A compound gear in a small actuator turns free at up to 1,030 rpm on a fixed 1 mm pin, and this part is its driving half. It carries a pressed-on steel wheel, 1.5 mm wide with a 2.2 mm bore. Take that wheel's rear face as zero. The part drives a 31-tooth gear of module 0.3, 25 degrees and −0.3 profile shift, which lies from −1.95 to −0.35 mm at 6.75 mm centre distance; the reduction is 2.21. The torque is 40 mNm at peak load. A fixed boss at −2.25 mm and another gear on the same pin at 1.65 mm bound it lengthwise. The gears are greased once, at assembly. Annual quantity is 5,000.

The reduction asks for 14 teeth. They meet the load 2.2 times as often as the teeth of the gear they drive, so the part is hobbed from 16MnCr5 and case-hardened. A profile shift of +0.3 thickens their roots and matches the driven gear's −0.3. At 40 mNm they carry 40 / 2.1 = 19 N.

The teeth run from −2.15 mm to zero. They cover the whole driven gear and stop 0.1 mm short of the boss. Their front ends form the shoulder against which the wheel is pressed.

The wheel's seat is 2.22 mm across, for 0.02 mm of interference. It runs on to 1.6 mm, just past the wheel, so that the hard steel end meets the next gear and not the wheel's face.

A 1.05 mm bore through the full 3.75 mm gives a long bearing on the pin.

The model, in build123d:

```python
"""Fourth pinion. Case-hardened, free on its pin"""

import math
from build123d import *

MODULE, PRESSURE_ANGLE = 0.3, 25  # the steeper flank gives the teeth a broad root
PINION, FIRST_WHEEL, WHEEL, LAST_PINION, OUTPUT = 10, 21, 22, 14, 31
SHIFT = {PINION: 0.15, FIRST_WHEEL: -0.15, WHEEL: -0.15, LAST_PINION: 0.3, OUTPUT: -0.3}
BACKLASH = {teeth: 0.015 if shift > 0 else 0.04 for teeth, shift in SHIFT.items()}  # thinning of a tooth; the pinions keep their tip land
WHEEL_X = [(12.3, 13.55), (10.45, 11.85), (8.5, 10.0), (6.65, 8.15), (4.7, 6.3)]  # each wheel's faces, motor first
OVERHANG = 0.2  # a pinion past its wheel
HUB_GAP = 0.05
GEAR_BORE = 1.05
WHEEL_SEAT_D = 2.2
GEAR_PRESS = 0.02
SIDES = (-1, 1)


def outline(points, radii=None):
    """A polygon; radii rounds the corners that it names by their place in the list."""
    with BuildSketch(mode=Mode.PRIVATE) as sketch:
        Polygon(*points, align=None)
        for k, radius in (radii or {}).items():
            fillet(sketch.vertices().sort_by_distance(points[k])[0], radius)
    return sketch.sketch.face()


def prism(face, plane, depth, mode=Mode.ADD):
    """Extrudes a face from a plane, along its normal or, with a negative depth, against it."""
    return extrude(plane * face, amount=abs(depth), dir=plane.z_dir * math.copysign(1, depth), mode=mode)


def peg(plane, d, depth, mode=Mode.ADD, draft=0, lead=0):
    """A round boss, or with Mode.SUBTRACT a hole, from a plane's origin; lead is a chamfer at its mouth."""
    r, way = d / 2, math.copysign(1, depth)
    mouth = [(r + lead, 0), (r, way * lead)] if lead else [(r, 0)]
    section = outline([(0, 0), *mouth, (r - abs(depth) * math.tan(math.radians(draft)), depth), (0, depth)])
    return revolve(plane * (Plane.XZ * section), Axis(plane.origin, plane.z_dir), mode=mode)


def turned(points, mode=Mode.ADD):
    """Revolves an outline of (radius, z) about the piece's axis."""
    return revolve(Plane.XZ * outline(points), Axis.Z, mode=mode)


def tip_radius(teeth):
    return MODULE * (teeth / 2 + 1 + SHIFT[teeth])


def gear_outline(teeth):
    """Involute spur teeth with rounded roots, the first on the x axis."""
    alpha, pitch = math.radians(PRESSURE_ANGLE), MODULE * teeth / 2
    base, tip = pitch * math.cos(alpha), tip_radius(teeth)
    root = tip - 2.25 * MODULE
    thick = MODULE * (math.pi / 2 + 2 * SHIFT[teeth] * math.tan(alpha)) - BACKLASH[teeth]
    foot = root + 0.25 * MODULE
    involute = lambda a: math.tan(a) - a
    half = lambda r: thick / (2 * pitch) + involute(alpha) - involute(math.acos(min(base / r, 1)))
    polar = lambda r, a: (r * math.cos(a), r * math.sin(a), 0)
    start = max(base, foot)
    flank, step, edges = [start, 0.6 * start + 0.4 * tip, tip], 2 * math.pi / teeth, []
    for a in (k * step for k in range(teeth)):
        for side in SIDES:
            edges.append(Edge.make_three_point_arc(*(polar(r, a + side * half(r)) for r in flank)))
            if foot < base:
                edges.append(Edge.make_line(polar(foot, a + side * half(base)), polar(base, a + side * half(base))))
        edges.append(Edge.make_three_point_arc(*(polar(tip, a + k * half(tip)) for k in (-1, 0, 1))))
        edges.append(Edge.make_three_point_arc(polar(foot, a + half(start)), polar(root, a + step / 2), polar(foot, a + step - half(start))))
    return Face(Wire.combine(edges)[0])


def teeth_between(teeth, low, high):
    return prism(gear_outline(teeth), Plane.XY.offset(low), high - low)


def pinion_length(stage):
    """A pinion spans the next wheel and ends just short of what lies behind that."""
    return WHEEL_X[stage][0] - WHEEL_X[stage + 1][0] + OVERHANG


def seat_length(stage):
    """A steel pinion's seat reaches through its wheel to the plastic gear ahead of it on the same pin."""
    return WHEEL_X[stage - 2][0] - pinion_length(stage - 2) - HUB_GAP - WHEEL_X[stage][0]


stage = 3
teeth = LAST_PINION

r, end = (WHEEL_SEAT_D + GEAR_PRESS) / 2, seat_length(stage)
with BuildPart() as pinion:
    teeth_between(teeth, -pinion_length(stage), 0)
    turned([(0, 0), (r, 0), (r, end - 0.3), (r - 0.1, end), (0, end)])
    peg(Plane.XY.offset(end), GEAR_BORE, -end - pinion_length(stage), Mode.SUBTRACT)

result = pinion.part
```
